- Keeps the grease of a hollow waist reducer away from the cables in its middle. Datum: the reducer's output face, z up.
- Stands still in the reducer's carrier: bore 100 from z -4 to 67.6, with a recess 109 across below it, down to the spigot's end at z -8.
- The input sleeve, bore 104, spins round it up to z 214.
- A lip seal 100 x 120 x 12 in the turret lies at z 216 to 228 and turns round it at 105 degrees/s at most.
- The tube is already in the reducer when that is pushed up into the turret, so its top end enters the seal blind.
- The turret's roof ends at z 232; the tube may not stand above it.
- A plastic cable liner, 89.6 across, passes through.
- 300 a year.

The tube has to be grease-tight at both ends and leave the most room for cables. I turn it from drawn C45 tube with a bore of about 85 mm, and bore that out to 90 mm, 0 to +0.1: a drawn bore can be half a millimetre off, and the liner has only 0.4 mm to spare. This leaves 0.2 mm round the liner and a 5 mm wall.

At the bottom a land of 100.05 mm is pressed into the carrier, up to z 20; above it the tube is 100 mm, so that only the last 24 mm needs force. A collar 108 across and 4 thick stops it in the recess.

The input sleeve clears it by 2 mm all round. The seal rubs at only 1.83 rad/s x 50 mm = 0.09 m/s, so its lip stays cool. But turning leaves a fine spiral, which would carry grease past the lip at any speed; so from z 214 to 226 the tube is plunge-ground, without feed, to Ra 0.2 to 0.8 µm. The top ends at z 231 with a cone 2.5 high and 5 long, which opens the lip as the reducer goes in.

The model, in CadQuery:

```python
"""Waist tube."""

import cadquery as cq

PRESS = 0.05
SEAL_LEAD = (2.5, 5)  # rise and length of the cone that opens a seal's lip, to DIN 3760
SPIGOT = 8
TUBE = 100
BASE_TOP = 270
GEAR_ROOF = 502

start = -SPIGOT
top = GEAR_ROOF - 1 - BASE_TOP
edge = 1.5
collar_r, collar_end = (TUBE + 8) / 2, 4 - SPIGOT
press_r, press_end = (TUBE + PRESS) / 2, 20
tube_r = TUBE / 2
bore_r = (TUBE - 10) / 2
rise, length = SEAL_LEAD

# The (radius, z) corners of the half section
outside = [
    (collar_r - edge, start),
    (collar_r, start + edge),
    (collar_r, collar_end - edge),
    (collar_r - edge, collar_end),
    (press_r, collar_end),
    (press_r, press_end),
    (tube_r, press_end),
    (tube_r, top - length),
    (tube_r - rise, top),
]
inside = [
    (bore_r + edge, start),
    (bore_r, start + edge),
    (bore_r, top - edge),
    (bore_r + edge, top),
]

result = (
    cq.Workplane("XZ")
    .polyline(outside + inside[::-1])
    .close()
    .revolve(360, (0, 0, 0), (0, 1, 0))
)
```
